- Job: the magnet of a spring-closed holding brake. Its coil pulls an armature ring back against six springs.
- Datum: the motor's rear wall, with a centring bore of 36 and three M4 threads on an 85 mm circle at 90, 210 and 330 degrees.
- Coil: a potted ring, 48 to 75 mm across and 15 long, 24 V, 20 W. Its two leads go out sideways at 75 degrees.
- Armature: 94 outside, 38 bore, 0.2 mm off the free face when the brake is closed. Its rim has open notches, 9 mm wide round the heads of the M4 screws, which stand on the free face, and 7.3 mm wide round the 7 mm spacers on the M3 screws.
- Springs: 6 mm outside, 82 N each at 16.2 mm length; 510 N together with the armature pulled in.
- Three M3 screws at 60, 180 and 300 degrees on the same circle hold the brake's fixed plate.
- A 19.6 mm shaft passes through, and a 28 mm hub turns inside the free end.
- The cover's screws run past outside and leave 98 mm across.
- 3,000 a year.

This part is a magnetic path first, so it is mild steel, turned from bar and zinc plated.

The coil's groove is 16 mm deep in a body 20 mm long. That leaves a 4 mm floor: 2π × 24 × 4 = 600 mm² round the inner pole, close to the 675 mm² of pole face that the armature covers.

The outer pole, from 75 to 94 mm, is wide enough for all the fixings. Twelve holes share the 85 mm circle at 30 degree steps: three for the M4 screws, three M3 threads and six spring pockets. The pockets are 6.3 mm wide and 16 deep, so with the 0.2 mm gap each spring works at 16.2 mm. They leave 1.35 mm of wall outside.

The 30 mm bore clears the hub by 1 mm all round. A nose 2 mm high, 0.04 under 36 mm, centres the body on the wall. The leads leave through a 4 mm hole in the rim, between two of the fixings.

The part in build123d (millimetres):

```python
"""Brake body."""

import math
from build123d import *

COARSE = {2: 0.4, 2.5: 0.45, 3: 0.5, 4: 0.7, 5: 0.8, 6: 1}  # ISO 261 pitches
CLEAR = {2: 2.2, 2.5: 2.9, 3: 3.4, 4: 4.5, 5: 5.5, 6: 6.6}  # ISO 273 clearance holes
LEAD_IN = 0.5
PILOT_PLAY = 0.04
BRAKE_D, BRAKE_L, BRAKE_BORE, NOSE_D, NOSE_H = 94, 20, 30, 36, 2
COIL_ID, COIL_OD, COIL_DEPTH = 48, 75, 16
BRAKE_PCD = 85
BRAKE_M = 4
COLLAR_M = 3
COLLAR_THREAD = 10
SPRING_HOLE, SPRING_DEPTH = 6.3, 16
COIL_LEAD_Z, COIL_LEAD_ANGLE, COIL_LEAD_D = 15, 75, 4  # the coil's leads leave through the rim, and plug into a socket in the rear wall
UP, DOWN = (Align.CENTER, Align.CENTER, Align.MIN), (Align.CENTER, Align.CENTER, Align.MAX)


def tan(degrees):
    return math.tan(math.radians(degrees))


def polar(r, degrees):
    return r * math.cos(math.radians(degrees)), r * math.sin(math.radians(degrees))


def circle(diameter, count, start):
    return [polar(diameter / 2, start + 360 * k / count) for k in range(count)]


def lift(points, z):
    return [(x, y, z) for x, y in points]


def outline(points, plane=Plane.XZ):
    """A closed sketch; a third number rounds that corner."""
    with BuildSketch(plane) as sketch:
        with BuildLine():
            Polyline(*[p[:2] for p in points], close=True)
        make_face()
        for p in points:
            if len(p) > 2:
                fillet(sketch.vertices().sort_by_distance((p[0], p[1], 0))[0], p[2])
    return sketch.sketch


def tap_drill(m):
    return round(m - COARSE[m], 2)


def drill_depth(m, thread):
    return thread + 3 * COARSE[m]


def drilled(d, depth):
    """A blind hole down from z = 0, with the drill's point."""
    with BuildPart() as hole:
        revolve(outline([(0, 0), (d / 2, 0), (d / 2, -depth), (0, -depth - d / 2 / tan(59))]), Axis.Z)
    return hole.part


def tapped(m, thread):
    with BuildPart() as hole:
        add(drilled(tap_drill(m), drill_depth(m, thread)))
        Cylinder(m / 2, thread, align=DOWN)
    return hole.part


BRAKE_SCREWS = circle(BRAKE_PCD, 3, 90)
COLLARS = circle(BRAKE_PCD, 3, 60)
SPRINGS = circle(BRAKE_PCD, 3, 0) + circle(BRAKE_PCD, 3, 30)
COIL_LEAD = Plane((*polar(BRAKE_D / 2, COIL_LEAD_ANGLE), COIL_LEAD_Z), z_dir=(*polar(1, COIL_LEAD_ANGLE), 0))
COIL_LEAD_L = (BRAKE_D - COIL_OD) / 2 + 1

bore, nose, rim, floor = BRAKE_BORE / 2, (NOSE_D - PILOT_PLAY) / 2, BRAKE_D / 2, BRAKE_L - COIL_DEPTH
with BuildPart() as body:
    revolve(outline([(bore, -NOSE_H), (nose - LEAD_IN, -NOSE_H), (nose, LEAD_IN - NOSE_H), (nose, 0), (rim - LEAD_IN, 0), (rim, LEAD_IN),
                     (rim, BRAKE_L), (COIL_OD / 2, BRAKE_L), (COIL_OD / 2, floor), (COIL_ID / 2, floor), (COIL_ID / 2, BRAKE_L), (bore, BRAKE_L)]), Axis.Z)
    with Locations(BRAKE_SCREWS):
        Cylinder(CLEAR[BRAKE_M] / 2, BRAKE_L, align=UP, mode=Mode.SUBTRACT)
    with Locations(lift(SPRINGS, BRAKE_L)):
        Cylinder(SPRING_HOLE / 2, SPRING_DEPTH, align=DOWN, mode=Mode.SUBTRACT)
    with Locations(lift(COLLARS, BRAKE_L)):
        add(tapped(COLLAR_M, COLLAR_THREAD), mode=Mode.SUBTRACT)
    with Locations(COIL_LEAD):
        Cylinder(COIL_LEAD_D / 2, COIL_LEAD_L, align=DOWN, mode=Mode.SUBTRACT)

result = body.part
```
